- Needed: 800 a year, two per machine, one at each end of a hinge tube that carries a patient's calf support.
- The tube is 22 mm outside with an 18 mm bore. The flange joins it permanently, with its rim 9 mm beyond the tube's end.
- A friction disc seats in the flange: a cone 37 mm across at the rim, narrowing at 30° to the axis over 3 mm. It settles 0.5 mm as it wears.
- An M8 bolt runs through the centre and clamps with 5.2 kN.
- A fixed 4 mm pin, 13 mm off the axis, reaches 6 mm below the rim when the disc is new, and sinks with the disc as that wears. It must stop the hinge after 120° of travel.
- Spilled liquid must not get into the tube through the pin's track.

It is welded to the tube, so I choose 304 and turn it from bar in two chuckings. A 17.7 mm spigot, 6 mm long, centres it in the tube. Behind the rim the 40 mm flange tapers to 31 mm, which leaves a 4.5 mm ledge round the tube for the weld.

The conical seat is 3.5 mm deep, so the disc has 0.5 mm left to settle. In its floor I mill a curved slot, 4.4 mm wide, for the pin. The slot is 3.5 mm deep, which puts its bottom 1 mm below the pin's end when the disc is new and leaves 2 mm of metal behind it. The pin sinks with the disc: in a slot of 3 mm it would stand on the floor once the disc has settled its 0.5 mm, and a pin that is a little long would take clamping force from the cone even sooner. At 3.5 mm, the settled disc still leaves 0.5 mm free under the pin. Being blind, it opens no way into the tube or the weld. Its end centres lie 118.6° apart; the pin's 0.2 mm of play at each end makes up the 120°.

The model, in FreeCAD:

```python
"""Hub flange. z points out of the tube: the rim is at z = 4, and the tube ends at z = -5."""

import math
import FreeCAD as App
import Part
from FreeCAD import Vector

TILT_FORWARD, TILT_BACK = 30, 90  # degrees of travel to each side of the hinge's zero, 120 in all
HUB_D = 22
HUB_WALL = 2
DISC_D = 40
FLANGE_T = 4
CLAMP_BOLT = 8
DISC_PINS = [(-12, y) for y in (-5, 5)]
TILT_SLOT_DEPTH = 3.5  # the pin sinks by CONE_WEAR and must stay clear of the floor
CONE_D, CONE_DEPTH, CONE_ANGLE, CONE_WEAR, FLANGE_BACK = 37, 3, 30, 0.5, 5


def tan(angle):
    return math.tan(math.radians(angle))


def half_section(steps):
    """The half section of a round piece from (diameter, z) steps, to be revolved about z."""
    points = [Vector(d / 2, 0, z) for d, z in steps]
    return Part.Face(Part.makePolygon(points + points[:1]))


def cone_at(z):
    """The diameter of the clamp's cone, z from the rim of the hub flange."""
    return CONE_D + 2 * z * tan(CONE_ANGLE)


FLANGE_SPIGOT, CONE_FLOOR = HUB_D - 2 * HUB_WALL - 0.3, FLANGE_T - CONE_DEPTH - CONE_WEAR
HUB_FLANGE = [(CLAMP_BOLT + 0.3, -FLANGE_BACK - 6), (FLANGE_SPIGOT - 1, -FLANGE_BACK - 6), (FLANGE_SPIGOT, -FLANGE_BACK - 5.5), (FLANGE_SPIGOT, -FLANGE_BACK), (HUB_D + 9, -FLANGE_BACK), (DISC_D, 0),
              (DISC_D, FLANGE_T - 0.3), (DISC_D - 0.6, FLANGE_T), (CONE_D, FLANGE_T), (cone_at(CONE_FLOOR - FLANGE_T), CONE_FLOOR), (CLAMP_BOLT + 0.3, CONE_FLOOR)]
TILT_PIN_R = math.hypot(*DISC_PINS[1])


def polar(radius, angle, z=0):
    return Vector(radius * math.cos(math.radians(angle)), radius * math.sin(math.radians(angle)), z)


def tilt_slot():
    """The fixed pin runs in it, and its ends stop the hinge. It is blind, so it opens no way through to the flange's welded back."""
    half = (TILT_FORWARD + TILT_BACK) / 2 - 0.7
    start, end = 90 - half, 90 + half
    r = 4.4 / 2
    inner, outer = TILT_PIN_R - r, TILT_PIN_R + r
    start_tip = polar(TILT_PIN_R, start, CONE_FLOOR) + polar(r, start - 90)
    end_tip = polar(TILT_PIN_R, end, CONE_FLOOR) + polar(r, end + 90)
    arcs = [
        Part.Arc(polar(outer, start, CONE_FLOOR), polar(outer, 90, CONE_FLOOR), polar(outer, end, CONE_FLOOR)),
        Part.Arc(polar(outer, end, CONE_FLOOR), end_tip, polar(inner, end, CONE_FLOOR)),
        Part.Arc(polar(inner, end, CONE_FLOOR), polar(inner, 90, CONE_FLOOR), polar(inner, start, CONE_FLOOR)),
        Part.Arc(polar(inner, start, CONE_FLOOR), start_tip, polar(outer, start, CONE_FLOOR)),
    ]
    return Part.Face(Part.Wire([arc.toShape() for arc in arcs]))


flange = half_section(HUB_FLANGE).revolve(Vector(0, 0, 0), Vector(0, 0, 1), 360)
flange = flange.cut(tilt_slot().extrude(Vector(0, 0, -TILT_SLOT_DEPTH)))

result = flange
Part.show(result)
```
